Two of these tie the side plates of a sheet-steel instrument base together just under its lid, so 600 are needed a year. Taking the middle of the top face as datum, the side plates stand at 168.5 mm to left and right, and the lid's own rails lie flat on the top face and are held by M4 screws at 100 mm to either side, put in from above with no hand below. The rear one also rests 12 mm below datum on two upright cheeks, 53.5 mm either side of the middle, which bring 500 N fore or aft when somebody pushes the tall column behind the base; the air is dry.

The piece is a small beam between two walls, loaded sideways, with a flat top for the lid. A channel of 1.5 mm DC01, laser cut, bent and welded in, does all of it. It is 337 long to meet both side plates and 12 high to reach the cheeks.

The sideways load sets the width. Half of 500 N at each cheek, 115 mm from the wall, gives 28.8 N·m. A channel 24 wide, with its bends rounded, has a section modulus of about 444 mm³ in that direction, so it sees about 65 MPa. That is low for this steel, even with the ends taken as free to turn.

In place, the open side faces down, which leaves the web as the flat seat. Nobody can hold a nut inside the closed base, so the two holes, 200 apart, are 5.4 mm for M4 clinch nuts. Both members are the same, so the fitter can't mix them up.

CAD program (build123d, mm):

```python
"""Cross member, drawn upside down: the face that is on top in place lies at z = 0, and the flanges point up."""

from build123d import *

SHEET = 1.5  # casings; bends have an inside radius of one thickness unless another is named
CLINCH = {3: (4.2, 6.3, 1.5), 4: (5.4, 7.9, 2), 5: (6.4, 8.7, 2), 6: (8.7, 11, 4)}  # shank, body, height
MOUNT_ALONG = 200
BASE_W = 340
RAIL_W = 24
RAIL_H = 12
Z = Vector(0, 0, 1)


def folded(points, thickness, plane=Plane.XY, radii=None):
    """The section of a bent sheet that lies to the left of the points; radii names larger inside radii by point."""
    line = [Vector(p) for p in points]
    normals = [Z.cross(b - a).normalized() for a, b in zip(line, line[1:])]
    pairs = list(zip([normals[0], *normals], [*normals, normals[-1]]))
    other = [p + (a + b) * (thickness / (1 + a.dot(b))) for p, (a, b) in zip(line, pairs)]
    with BuildSketch() as section:
        Polygon(*line, *other[::-1], align=None)
        for k, (a, b) in enumerate(pairs[1:-1], 1):
            radius = (radii or {}).get(k, thickness)
            inner, outer = (other[k], line[k]) if a.cross(b).Z > 0 else (line[k], other[k])
            fillet(section.vertices().sort_by_distance(inner)[0], radius)
            fillet(section.vertices().sort_by_distance(outer)[0], radius + thickness)
    return plane * section.sketch


length = BASE_W - 2 * SHEET
hole = CLINCH[4][0]

with BuildPart() as rail:
    section = [(-RAIL_W / 2, RAIL_H), (-RAIL_W / 2, 0), (RAIL_W / 2, 0), (RAIL_W / 2, RAIL_H)]
    extrude(folded(section, SHEET, Plane.YZ), amount=length / 2, both=True)
    with GridLocations(MOUNT_ALONG, 0, 2, 1):
        Hole(hole / 2)

result = rail.part
```
